- Job: keeps water and mud out between a carrier's floor and the battery tray that is bolted up under it.
- Datum: the middle of the floor's opening.
- Opening in the floor: 266 mm across by 420 mm along, corners 8 mm.
- Tray: flat, 284 by 496 mm, corners 8 mm. Nothing should stick out past it, where stones could tear it off.
- Six screws at 0 and 100 mm to each side, 232 mm to front and rear. A steel ring 12 mm across sits round each and fixes the gap between floor and tray at 4 mm. The screws run up through the floor into weld nuts on top of it, which are open to the inside.
- Both faces are coated, welded steel and not quite flat.
- The tray comes down for battery service, and the seal must stay with it.
- 120 a year.

Uneven welded faces and a fixed 4 mm gap call for something soft. I use 6 mm sheet of closed-cell EPDM sponge, which is squeezed by a third; an open-celled one would let water soak through. It can still fill a face that dips by a millimetre or so, and it asks little force of the screws.

The sheet is laser cut in one piece, so there are no joints to leak at the corners and no tool to pay for. Its outside follows the tray and its inside the opening. That leaves a land of 9 mm along the sides and 38 mm at the ends.

The narrow sides have no screws, so they rely on a stiff tray. They are the place to look first if water gets in.

Six 12.5 mm holes clear the steel rings by 0.25 mm all round. About 16 mm of sponge remains between each hole and the opening, so water that gets round a steel ring is still held back. The sponge can't stop water that climbs a screw's thread and comes out through the nut. The screws therefore go in with medium threadlocker, which seals them, and get it afresh each time the tray has been down. The gasket is glued to the tray and comes down with it.

CAD program (CadQuery, mm):

```python
"""Belly gasket."""

import cadquery as cq

SIDES = (-1, 1)  # right and left, or front and rear
SPONGE_T, SPONGE_GAP = 6, 4  # thick sponge as cut and as squeezed
BELLY, BELLY_WAY, BELLY_R = (284, 496, 5), (266, 420), 8  # the tray, and the opening in the floor that it shuts
BELLY_SCREWS, BELLY_SPACER = [(x, end * 232) for end in SIDES for x in (-100, 0, 100)], (8.4, 12, SPONGE_GAP)

gasket = (
    cq.Workplane("XY")
    .rect(*BELLY[:2])
    .rect(*BELLY_WAY)
    .extrude(SPONGE_T)
    .edges("|Z")
    .fillet(BELLY_R)
    .faces(">Z")
    .workplane(origin=(0, 0, 0))
    .pushPoints(BELLY_SCREWS)
    .hole(BELLY_SPACER[1] + 0.5)
)

result = gasket
```
